This is the body of a 15 L spray tank that sits between the wheels of a slope robot. Flat end walls and a flat lid are joined to it.

Datum: the wheel axis at mid-width; x along the axis, y outward, z up.
- End walls: inner faces at x = ±139. Each carries four 25 mm bosses at y = ±65, z = ±60, which must lie within the tank's outline.
- Lid: 2 mm sheet, top face at z = 100, from y = -225 to 133.
- Drain socket: 22 mm spigot, entering from below at x = 0, y = 2.
- Room: a drum of 218 mm diameter has its axis at y = -335, z = 145. Stay within y = 165 and above z = -110.
- Load: 15 kg of liquid, and up to 50 mbar inside.
- Corrosive spray; it must drain and rinse clean.
- Four a year.

One folded sheet leaves no seam along the bottom, where liquid would always stand. I use 2 mm stainless 304, laser-cut and folded four times, with a 3 mm inside radius. Stainless resists the residues and welds to the end walls and lid.

The section follows its neighbours. The slanted sides pass outside the lower bosses, and the inner wall at y = -225 stays about 10 mm from the drum. The floor is flat from y = -50 to 55 at z = -96, and both slopes lead down to it. The 22.2 mm drain hole lies there.

Inside, the section is about 54,800 mm². Over 278 mm of length that holds 15.2 L.

The widest panel is 214 × 278 mm. Liquid and inside pressure together give about 7 kPa, which bends it at about 0.42 × 0.007 × 214² / 2² = 34 MPa. The rim stops at z = 98, so the lid lies on it.

CAD program (CadQuery, mm):

```python
"""Tank trough."""

import cadquery as cq

TANK_HALF, TANK_SIDE_T, TANK_T, TANK_TOP = 142, 3, 2, 100
TANK_FOLDS = [(133, 100), (145, 0), (55, -96), (-50, -96), (-225, 28), (-225, 100)]  # 15 L
OUTLET_AT = (0, 2)
OUTLET_D = 28

OUTLET_HOLE = OUTLET_D - 5.8

wall = cq.Wire.makePolygon([cq.Vector(0, y, z) for y, z in TANK_FOLDS[::-1]], close=True)
wall = wall.fillet2D(2.5 * TANK_T, [v for v in wall.Vertices() if v.Z < TANK_TOP - 1])

inside = (
    cq.Workplane("YZ")
    .add(wall)
    .toPending()
    .offset2D(-TANK_T)
    .extrude(TANK_HALF - TANK_SIDE_T, both=True)
)
above = (
    cq.Workplane("XY", origin=(0, 0, TANK_TOP - TANK_T))
    .rect(4 * TANK_HALF, 4 * TANK_HALF)
    .extrude(TANK_TOP)
)
outlet = (
    cq.Workplane("XY", origin=(*OUTLET_AT, TANK_FOLDS[2][1]))
    .circle(OUTLET_HOLE / 2)
    .extrude(TANK_T, both=True)
)

trough = (
    cq.Workplane("YZ")
    .add(wall)
    .toPending()
    .extrude(TANK_HALF - TANK_SIDE_T, both=True)
    .cut(inside)
    .cut(above)
    .cut(outlet)
)

result = trough
```
